A track trolley's parking brake presses a rubber lining, 28 mm along the axle, 24 along the track and 3 thick, onto an 80 mm plastic tyre, and this part carries the lining; 40 a year, in rain and dust. Measured up from the tyre's crown, it moves in a bracket recess of 32.4 × 28.4 mm with 6 mm corners and a ceiling at 10.5 mm, and must leave the lining 1.5 mm clear when released. A turning M10 spindle pushes it down with about 1,150 N and lifts it again by a head 15.5 mm across and 2 thick on a 7.8 mm neck, the head's top at 8.5 mm when released.

The spindle turns but the lining must not, or it would scrub on the tyre. The shoe is therefore a 32 × 28 mm block, guided by the recess with 0.4 mm of play, and the spindle's head turns in a T-slot in its top. The slot runs along the axle and is open at both ends, so the head slides in from the side without a separate retainer. Its lips lift the shoe on release. The slot is 2.2 mm high for the 2 mm head, so with the head's top at 8.5 mm the shoe hangs 0.2 mm below the ceiling, and the lining clears the tyre by only 1.3 mm. As drawn, the part misses the 1.5 mm; turning the spindle back 0.2 / 1.5 × 360 = 48° more would give it, but takes the head's top to 8.7 mm. The slot must be cut 0.2 mm lower, from 2 to 4.2 mm below the shoe's top instead of 1.8 to 4. Lips 2 mm thick then hold the shoe against the ceiling with the head's top at 8.5 mm, and the lining is 1.5 mm clear. The web under the slot thins to 1.8 mm, which is enough: the lining presses on it with 1,150 / (28 × 24) = 1.7 MPa, and where it reaches 6.25 mm past the head it bends at 3 × 1.7 × 6.25² / 1.8² = 61 MPa, against a yield strength of about 240.

Under 1,150 N the head bears on the slot's floor with 1,150 / 189 = 6 MPa. It is 6061, milled from both faces and anodised, because that floor is a running face.

The height is 7.5 mm: slot above, a 2 mm web (1.8 with the slot lowered), and a pocket 1.5 mm deep below. Half the lining's thickness sits in the pocket, whose rim takes the drag, so the adhesive only has to hold the lining up. The other 1.5 mm stands proud as wear depth.

The part in FreeCAD (millimetres):

```python
"""Brake shoe. Its top lies at z = 0. The spindle's head turns on grease in its T-slot, and the rim of its pocket takes the lining's drag."""

import FreeCAD as App
import Part
from FreeCAD import Vector

SURVEY_D = 15.875
RELIEF = {8: (6.2, 2.5), 10: (7.8, 3), SURVEY_D: (12.7, 4)}  # diameter and width of a thread's run-out groove
BRAKE_SHOE, BRAKE_SHOE_R, BRAKE_PAD, BRAKE_PAD_IN = (32, 28, 7.5), 6, (28, 24, 3), 1.5
BRAKE_HEAD, BRAKE_LIP, BRAKE_SLOT_PLAY = (15.5, 2), 2, (0.5, 0.2)  # the spindle's head turns in the shoe's T-slot, under its lips
BRAKE_M = 10


def centred_box(length, width, height, z):
    return Part.makeBox(length, width, height, Vector(-length / 2, -width / 2, z))


def rounded_box(length, width, height, radius, z):
    box = centred_box(length, width, height, z)
    upright = [e for e in box.Edges if abs(e.Vertexes[0].Z - e.Vertexes[1].Z) > height / 2]
    return box.makeFillet(radius, upright)


(l, w, h), (head, thick), (beside, over) = BRAKE_SHOE, BRAKE_HEAD, BRAKE_SLOT_PLAY
shoe = rounded_box(l, w, h, BRAKE_SHOE_R, -h)
shoe = shoe.cut(centred_box(l, RELIEF[BRAKE_M][0] + beside, BRAKE_LIP, -BRAKE_LIP))
shoe = shoe.cut(centred_box(l, head + beside, thick + over, -BRAKE_LIP - thick))
shoe = shoe.cut(rounded_box(BRAKE_PAD[0] + 0.2, BRAKE_PAD[1] + 0.2, BRAKE_PAD_IN, BRAKE_SHOE_R - 2, -h))

result = shoe.removeSplitter()
Part.show(result)
```
